In a small servo the angle sensor has to follow the output gear without slack, and this little coupling joins the two. Measured up from the gear's underside, the gear offers a round-ended slot 5.4 mm long and 3.6 mm wide that ends at 3.9 mm, while the sensor's 2 mm shaft reaches 3.8 mm, with a flat over its last 1.8 mm that leaves 1.5 mm across; a bearing fills the space below 2.0 mm. At mid-travel, seen from above with the gear's stop lug to the left, the flat faces the far end of the slot. The gear swings 95 degrees each way against nothing but the sensor's friction, it is lowered onto the shaft blind and in one orientation only, no thrust may reach the shaft, and 50,000 couplings are needed a year.

The torque is tiny, but any slack shows up as a steering error, so the key is tight at both fits and still has to go together by hand. Nylon gives a little, which makes that possible, and the piece moulds in one shot.

In the gear it bites only at its four corners, about 0.04 mm tight on each. The long sides have 0.05 mm of air, and the ends are cut flat, clear of the slot. A 0.3 mm chamfer on top leads it in. But the slot takes the key either way round, and the wrong way sets the sensor 180 degrees out, so the shape alone does not secure the one orientation. The hand jig that presses the keys in does. It seats the gear only with the stop lug in a notch, and it holds the key on a 1.9 mm pin with a flat that leaves 1.4 mm. Seen from above the gear with the lug to the left, that flat faces the far end of the slot. The key's hole leaves 1.46 mm there, so the key slips on with 0.06 mm to spare, and turned round it doesn't go on at all.

On the shaft it must slip, because a press fit would push on the sensor. The D-shaped hole is 0.1 mm larger than the shaft, and one small rib opposite the flat leaves 1.46 mm for the shaft's 1.5. That holds flat against flat with very little force. A flared mouth finds the shaft. At 1.6 mm high, the key stays 0.3 mm above the bearing.

The part in CadQuery (millimetres):

```python
"""Sensor key. Origin: the middle of its underside, 2.3 mm above the gear's underside. Tight in the gear's slot by its four corners. It slips on the sensor's shaft, one way only, and a small rib holds flat against flat."""

import math

import cadquery as cq

LEAD_IN = 0.3
KEY_L = 5.4
KEY_W = 3.6
KEY_H = 1.6
KEY_PRESS = 0.08
KEY_GATE_FLAT = 0.3
KEY_PLAY, KEY_RIB_R, KEY_RIB_PRESS = 0.1, 0.4, 0.04
POT_SHAFT_D = 2
POT_FLAT = 1.5


def key_socket(wider=0.0):
    """The D of the sensor's shaft, with its flat toward +y."""
    r = (POT_SHAFT_D + KEY_PLAY) / 2 + wider
    flat = POT_FLAT - POT_SHAFT_D / 2 + wider
    x = math.sqrt(r**2 - flat**2)
    return cq.Workplane("XY").moveTo(-x, flat).threePointArc((0, -r), (x, flat)).close()


key = (
    cq.Workplane("XY")
    .slot2D(KEY_L + KEY_PRESS, KEY_W + KEY_PRESS, 90)
    .extrude(KEY_H)
    .faces(">Z")
    .edges()
    .chamfer(LEAD_IN)
)
key = key.intersect(
    cq.Workplane("XY").box(
        KEY_W - KEY_PLAY, KEY_L - 2 * KEY_GATE_FLAT, KEY_H, centered=(True, True, False)
    )
)

rib = (
    cq.Workplane("XY")
    .center(0, KEY_RIB_PRESS - POT_SHAFT_D / 2 - KEY_RIB_R)
    .circle(KEY_RIB_R)
    .extrude(KEY_H)
)
# the press-in jig holds the key by this D, as the gear's slot would take it either way round
key = key.cut(key_socket().extrude(KEY_H).cut(rib))
key = key.cut(key_socket(LEAD_IN).extrude(2 * LEAD_IN, taper=40))

result = key
```
